Fingers must be kept out of a pinion that runs along a rack under a travelling motor plate. The plate is steel, 180 mm square, with its flat underside as datum; the pinion's axis stands at its centre. The pinion is 68 mm across its teeth and, with the head of its end screw, hangs 68 mm down. The rack lies in front, with its tooth tips 30 mm and its back 54 mm from the axis, between 27 and 51 mm below the plate. The bar that it lies on is 24 mm thick and reaches to 34 mm from the axis. It runs right through from side to side, so that way must stay open. Beyond the rack's back the bar has a shoulder 4 mm high, and 84 mm from the axis stands the wall of the beam that carries it, which reaches up to 5 mm below the plate, its top edge rounded to a radius of 20 mm, and shuts the front. The guard rides with the plate, in dust and oil mist, and bears no load but a knock. Fifty a year.

The guard is a tray that hangs open side up under the plate: a floor, two sides and a back, with the front left open for the rack. One blank of 2 mm DC01, cut by laser and folded three times, makes it. The upper edges are welded to the plate.

It is 75 mm deep, so the floor's inside lies 73 mm down and clears the screw head by 5 mm. Outside it measures 130 x 94 mm. The sides' inner faces are 63 mm from the axis, 29 mm clear of the teeth. Floor and sides reach to 27 mm before the axis. That leaves 3 mm to the rack's teeth and 7 mm to the bar under the rack. The teeth run only 25 mm above the floor's underside, but behind a slot of 7 mm ISO 13857 asks for no more than 20 mm. If floor and sides ended 4 mm further back, the slot would be 11 mm wide: a finger gets through that, and 100 mm would be needed.

Above the rack a gap would remain at each side. So each side wall carries a cheek that reaches forward over the rack, 22 mm high and 5 mm above it. With that height all along, a hole 25 mm high and 30 mm wide would stay open under the cheek, between rack and beam, and a finger could reach through it over the rack to the teeth. So from 58 to 80 mm before the axis the cheek hangs down to 43 mm below the plate, which leaves 4 mm to rack, beam and shoulder. Its top reaches on over the beam's rounded edge to the plate's front edge 90 mm before the axis, and is cut at 45 degrees there, 4 to 6 mm off the beam. Cut straight at 80 mm, it would leave a hole 12 mm wide there, some 75 mm from the teeth, where ISO 13857 asks for at least 80 mm. The plate with its guard then goes in 20 mm high and is lowered over the rack.

The part in FreeCAD (millimetres):

```python
"""Pinion guard. The origin is on the floor's underside, midway between the sides, 75 mm below the plate and 22 mm behind the pinion's axis; Z points up to the plate, and the rack lies toward -Y."""

import FreeCAD as App
import Part
from FreeCAD import Vector

SHEET = 2
BEND = 2 * SHEET  # outside radius of a fold
PINION_GUARD = (130, 94, 75)
FRONT = 27  # floor and sides reach so far before the pinion's axis
CHEEK = [(FRONT, 0), (90, 0), (90, 5), (80, 15), (80, 43), (58, 43), (58, 22), (FRONT, 22)]  # before the axis, and below the plate; its end hangs down between rack and beam
UP = Vector(0, 0, 1)


def polygon(points):
    return Part.Face(Part.makePolygon(points + points[:1]))


def flange(a, b, length, root=(0, 0)):
    """Folds a flange up from the edge a-b of a sheet on XY that lies left of it; root widens the leg at a and b."""
    along = (b - a).normalize()
    out = along.cross(UP)
    edge = polygon([a, b, b + UP * SHEET, a + UP * SHEET])
    fold = edge.revolve(a + UP * BEND, along * -1, 90)
    start = a + (out + UP) * BEND - along * root[0]
    end = b + (out + UP) * BEND + along * root[1]
    leg = polygon([start, start + UP * length, end + UP * length, end])
    return [fold, leg.extrude(out * -SHEET)]


w, d, h = PINION_GUARD
x1, y0, y1 = w / 2 - BEND, -d / 2, d / 2 - BEND
outline = [Vector(-x1, y0, 0), Vector(x1, y0, 0), Vector(x1, y1, 0), Vector(-x1, y1, 0)]
floor = polygon(outline).extrude(UP * SHEET)

closed = SHEET - 0.3
parts = flange(outline[1], outline[2], h - BEND, root=(0, closed))
parts += flange(outline[2], outline[3], h - BEND, root=(closed, closed))
parts += flange(outline[3], outline[0], h - BEND, root=(closed, 0))

for x in (-w / 2, w / 2 - SHEET):
    cheek = polygon([Vector(x, FRONT - d / 2 - ahead, h - down) for ahead, down in CHEEK])
    parts.append(cheek.extrude(Vector(SHEET, 0, 0)))

result = floor.multiFuse(parts).removeSplitter()
result = result.translated(Vector(0, d / 2 - FRONT - 22, 0))  # brings the pinion's axis to y = -22
Part.show(result)
```
